On the outside of a walking robot's hip drive, a bare metal plate shows the end of a stop pin and gets knocked by door frames and crutches. A cover is wanted for that area. It carries no load.

Positions are from the joint's pivot: towards the drive screw, then up along it, in mm.

- The metal plate's edge is at 103. The pin end to hide is at (80, 2).
- Three M3 screws at (100, −14), (100, 48) and (100, 100) already hold the plate and can hold the cover too.
- A motor cover begins at height 115.
- Service needs free access to the pivot's 29 mm head at (0, 0) and to M4 heads at (28, 76) and (17.5, 56).
- Cover and screw heads stay lower than the pivot head, 4 mm.
- It fits left and right hips; 200 a year, used indoors.

With no outside load to carry, a 1 mm sheet is enough. I chose aluminium 5052-H32, deburred and anodised: light, at about 23 g, and cheap to replace when scratched. ABS would be lighter still, but too soft under the plate's screws, as worked out below. It is laser-cut flat, so there is no tool to pay for, and without countersinks it turns over for the other side.

Its front edge follows the plate at 103 mm, and the top stops at 114.5 mm, half a millimetre under the motor cover. The rear edge steps back round the pivot head and the two M4 heads, leaving more than 15 mm beside each for a key. The stop pin's end stays covered.

Three 3.2 mm holes take the existing screws. These also clamp the metal plate, so the sheet carries their pull. At 0.8 N m an M3 screw pulls about 1.3 kN; on the 17.5 mm² under its head that is 76 MPa, and ABS yields at about 40. It would creep, and the plate's screws would work loose. The aluminium yields at 160 MPa or more, so it bears the heads and the screws stay tight. With a button head on 1 mm of sheet, the stack stands about 2.7 mm high, below the pivot head. All the screws are along one edge, so the rear edge only lies against the plate and can be lifted with a fingernail. I accept that for a trim piece.

CAD program (CadQuery, mm):

```python
"""Hip panel. The origin is on the pivot's axis, in the middle of the drive. The drive screw lies towards -y, so the brief's distances towards it are negative here; z runs up along the screw."""

import cadquery as cq

CAVITY, WALL = 12.5, 3.42
HALF = CAVITY + WALL
FRONT_Y = -103
PANEL_T = 1  # aluminium 5052-H32, anodised: plastic would creep under the screws that clamp the plate
PANEL_SCREWS = [(-100, -14), (-100, 48), (-100, 100)]
CAP_FOOT = 115

top = CAP_FOOT - 0.5
rounded = [(FRONT_Y, -24, 4), (-67, -31, 8), (-40, -6, 8), (-24, 28, 10), (-52, 72, 20)]

result = (
    cq.Workplane("YZ", origin=(HALF, 0, 0))
    .polyline([(y, z) for y, z, _ in rounded] + [(-52, top), (FRONT_Y, top)])
    .close()
    .pushPoints(PANEL_SCREWS)
    .circle(3.2 / 2)
    .extrude(PANEL_T)
)
for y, z, radius in rounded:
    corner = cq.selectors.NearestToPointSelector((HALF + PANEL_T / 2, y, z))
    result = result.edges("|X").edges(corner).fillet(radius)
```
